Housing for the belt pulley at the end of a linear axis, 600 a year. Datum: centre of the pulley; y is its axis, z up, and the beam lies toward −x.

- Two ball bearings, 80 outside and 10 wide, with outer faces at y ±31.5, each held by a DIN 472 ring 80 × 2.5. Belt load 3,900 N toward −x.
- A gearbox may be flanged on at either side: 80 mm spigot for an H7 bore, up to 5.5 long, four M8 on a 110 circle at 45°, 45 N m. Its spigot must not touch the rings.
- An end plate at x −50: M6 screws at y ±25, z ±22, reaching 9 deep, and 5 mm dowels at (y, z) = (−27, −31) and (27, 31).
- A belt 32 wide wraps the pulley, 72.5 across its back, and leaves toward −x.
- Pulley flanges of 76 must go in from the side.

The gantry lies 65 below the axis, and load plates pass 57 above it.

Bearings and spigot want the same 80 H7, so one bore goes right through. Both seats are finished in one boring, and any gearbox is centred on the pulley's axis. The 76 flanges pass through it.

Width follows from the stack. The ring groove, 83.5 across and 2.65 wide, ends 34.15 from the middle. Another 5.5 for the spigot makes 39.65, so the faces stand at ±40.

A 100 × 100 outline leaves 8.25 mm of wall outside the ring grooves and room for the M8 threads, 16 deep, in the corners. It stays 7 below the passing load plates. The outer corners are rounded to 10.

Toward the beam, a throat 38 wide and 78 high opens into the bore. It gives the belt 3 mm at each side, and its 1.5 chamfer leads the belt's end in. The plate's dowels are pressed into this piece.

I mill it from 6061-T6 block and anodise it with the fits masked.

The part in CadQuery (millimetres):

```python
"""Head. The bore lies along y, and the -x face on the end plate."""

from math import cos, radians, sin, tan
import cadquery as cq

SIDES = (-1, 1)
LEAD_IN = 0.5
TAP_DRILL = {4: 3.3, 5: 4.2, 6: 5, 8: 6.8, 10: 8.5}
DRILL_POINT = 140
FLANGE_HUB_L = 4.5
SHAFT_SEAT_L = 34
BEARING_D = 80
BEARING_W = 10
BEARING_SPAN = SHAFT_SEAT_L + 2 * FLANGE_HUB_L
GROOVE_D, GROOVE_W = 83.5, 2.65
SHAFT_L = BEARING_SPAN + 2 * BEARING_W
HEAD_SIZE, HEAD_W, HEAD_R = 100, 80, 10
GEARBOX_PCD, GEARBOX_THREAD = 110, 8
GEARBOX_THREAD_L, GEARBOX_DRILL_L = 16, 20
GEARBOX_HOLES = [(GEARBOX_PCD / 2 * cos(radians(a)), GEARBOX_PCD / 2 * sin(radians(a))) for a in range(45, 360, 90)]
THROAT_H, THROAT_W, THROAT_R, THROAT_DEPTH = 78, 38, 6.5, 42
HEAD_SCREW = 6
HEAD_THREAD_L, HEAD_DRILL_L = 11, 13
HEAD_SCREW_Y, HEAD_SCREW_RISE = 25, 22
HEAD_SCREWS = [(a * HEAD_SCREW_Y, b * HEAD_SCREW_RISE) for a in SIDES for b in SIDES]
DOWEL_D = 5
DOWEL_REAM_L = 6.5
DOWEL_DRILL_L = 7.5
DOWELS = [(-27, -31), (27, 31)]
DOWEL_PRESS_D = DOWEL_D - 0.02
REAM_STOCK = 0.2
BELT_LEAD_IN = 1.5  # on each edge that the belt's end passes


def point_length(d):
    return d / 2 / tan(radians(DRILL_POINT / 2))


def blind_hole(d, depth, drill, drill_depth):
    """A tapped or reamed hole below z = 0, with the drilled hole beyond it."""
    return (
        cq.Workplane("XZ")
        .polyline([(0, 0), (0, -drill_depth - point_length(drill)), (drill / 2, -drill_depth), (drill / 2, -depth),
                   (d / 2, -depth), (d / 2, 0)])
        .close()
        .revolve(360, (0, 0), (0, 1))
        .val()
    )


gearbox_hole = blind_hole(GEARBOX_THREAD, GEARBOX_THREAD_L, TAP_DRILL[GEARBOX_THREAD], GEARBOX_DRILL_L)
screw_hole = blind_hole(HEAD_SCREW, HEAD_THREAD_L, TAP_DRILL[HEAD_SCREW], HEAD_DRILL_L)
dowel_hole = blind_hole(DOWEL_PRESS_D, DOWEL_REAM_L, DOWEL_D - REAM_STOCK, DOWEL_DRILL_L)
seat = cq.Plane(origin=(-HEAD_SIZE / 2, 0, 0), xDir=(0, -1, 0), normal=(-1, 0, 0))

head = (
    cq.Workplane("XY")
    .box(HEAD_SIZE, HEAD_W, HEAD_SIZE)
    .edges("|Y and >X")
    .fillet(HEAD_R)
    .cut(cq.Workplane("XZ").circle(BEARING_D / 2).extrude(HEAD_W, both=True))
    .edges(cq.selectors.RadiusNthSelector(-1))
    .edges("<Y or >Y")
    .chamfer(LEAD_IN)
)

for side in SIDES:
    flange = cq.Plane(origin=(0, side * HEAD_W / 2, 0), xDir=(1, 0, 0), normal=(0, side, 0))
    groove = (
        cq.Workplane(flange)
        .workplane(offset=(SHAFT_L - HEAD_W) / 2)
        .circle(GROOVE_D / 2)
        .extrude(GROOVE_W)
    )
    gearbox_holes = cq.Workplane(flange).pushPoints(GEARBOX_HOLES).eachpoint(lambda loc: gearbox_hole.moved(loc), True)
    head = head.cut(groove).cut(gearbox_holes)

throat = cq.Workplane(seat).rect(THROAT_W, THROAT_H).extrude(-THROAT_DEPTH).edges("|X").fillet(THROAT_R)
throat_mouth = cq.selectors.BoxSelector(
    (-HEAD_SIZE / 2 - 1, -THROAT_W / 2 - 1, -THROAT_H / 2 - 1),
    (-HEAD_SIZE / 2 + 1, THROAT_W / 2 + 1, THROAT_H / 2 + 1),
)
head = head.cut(throat).faces("<X").edges(throat_mouth).chamfer(BELT_LEAD_IN)

screw_holes = cq.Workplane(seat).pushPoints(HEAD_SCREWS).eachpoint(lambda loc: screw_hole.moved(loc), True)
dowel_holes = (
    cq.Workplane(seat)
    .pushPoints([(-y, rise) for y, rise in DOWELS])
    .eachpoint(lambda loc: dowel_hole.moved(loc), True)
)

result = head.cut(screw_holes).cut(dowel_holes)
```
